Electricians reach the breaker and terminals of our transformer through a rear opening, 92 × 338 mm, centred 223 mm above the floor. A gland plate closes it up to z 100; you close the rest and let the cooling air out, 60 m³/h.

x runs from mid-width, positive to the left seen from behind. The flat rear panel has M4 threads at x ±53, z 130 and 370. The breaker's nose, 53.4 × 45 mm, stands 22 mm out of the panel at x 11, z 310, and must stay in reach. The terminals' noses lie 4 mm inside the panel's outer face, from z 143 to 177, between x −35 and 35. Above, keep below z 402, where screw heads stand on the panel.

Live parts lie behind, so IP20 applies: no 12 mm finger may enter. It comes off with a screwdriver whenever cables are landed. We need 2000 a year in rooms up to 40 °C.

The panel is flat, so this is a flat lid of DC01, 1.5 mm, punched and powder coated; 2000 a year pays for no tool. It measures 120 × 298 mm, from z 101 to 399. That overlaps the opening by 14 mm at each side and 7 mm at the top, and leaves a 1 mm joint to the gland plate.

Fifty upright slots, 5 × 34 mm, give 8230 mm². At 60 m³/h the air leaves at 0.0167 / 0.00823 = 2 m/s. A finger can't pass 5 mm. The slots avoid the band from z 143 to 190, where the terminals would block them anyway; beside the breaker, three columns fit. Between neighbours at least 3 mm of steel remains.

The breaker's window is 54.4 × 46 mm, half a millimetre clear all round. Four 4.5 mm holes meet the M4 threads. Their seats on the outer face are masked from the powder, so that toothed washers under the screw heads bite on bare steel and earth the lid. All cut edges are broken by 0.2 mm, because hands hold the lid there at each wiring job.

CAD program (build123d, mm):

```python
"""Access cover."""

from build123d import *

SHEET = 1.5  # the lid's thickness
EDGE_BREAK = 0.2  # brushed off the cut edges that a hand meets
M4_CLEAR = 4.5
WINDOW_R = 5
VENT = (5, 34)
VENT_PITCH = (8, 38)
LID_SCREW_X = (-53, 53)
BREAKER_X = 11
BREAKER_Z = 310
COVER_VENTS = [((0, 226), 11, 2), ((-34, BREAKER_Z), 3, 2), ((0, 126), 11, 1), ((0, 372), 11, 1)]  # middle, columns and rows
GLAND_PLATE = (120, 52)  # it comes off, so that the cores are bent and landed in the open
ACCESS_Z = 250
ACCESS_COVER = (GLAND_PLATE[0], 298)
ACCESS_SCREWS = [(x, ACCESS_Z + dz) for dz in (-120, 120) for x in LID_SCREW_X]
POLE = 17.8
BREAKER_W = 3 * POLE
BREAKER_WINDOW = (BREAKER_W + 1, 46)  # modular device, three poles wide


def vents(fields):
    with BuildSketch() as slots:
        for middle, columns, rows in fields:
            with Locations(middle), GridLocations(*VENT_PITCH, columns, rows):
                SlotOverall(VENT[1], VENT[0], rotation=90)
    return slots.sketch


with BuildPart() as cover:
    with BuildSketch(Plane.XZ):
        with Locations((0, ACCESS_Z)):
            RectangleRounded(*ACCESS_COVER, WINDOW_R)
        add(vents(COVER_VENTS), mode=Mode.SUBTRACT)
        with Locations((BREAKER_X, BREAKER_Z)):
            Rectangle(*BREAKER_WINDOW, mode=Mode.SUBTRACT)
        with Locations(*ACCESS_SCREWS):
            Circle(M4_CLEAR / 2, mode=Mode.SUBTRACT)
    extrude(amount=-SHEET)
    chamfer(cover.faces().filter_by(Axis.Y).edges(), EDGE_BREAK)

result = cover.part
```
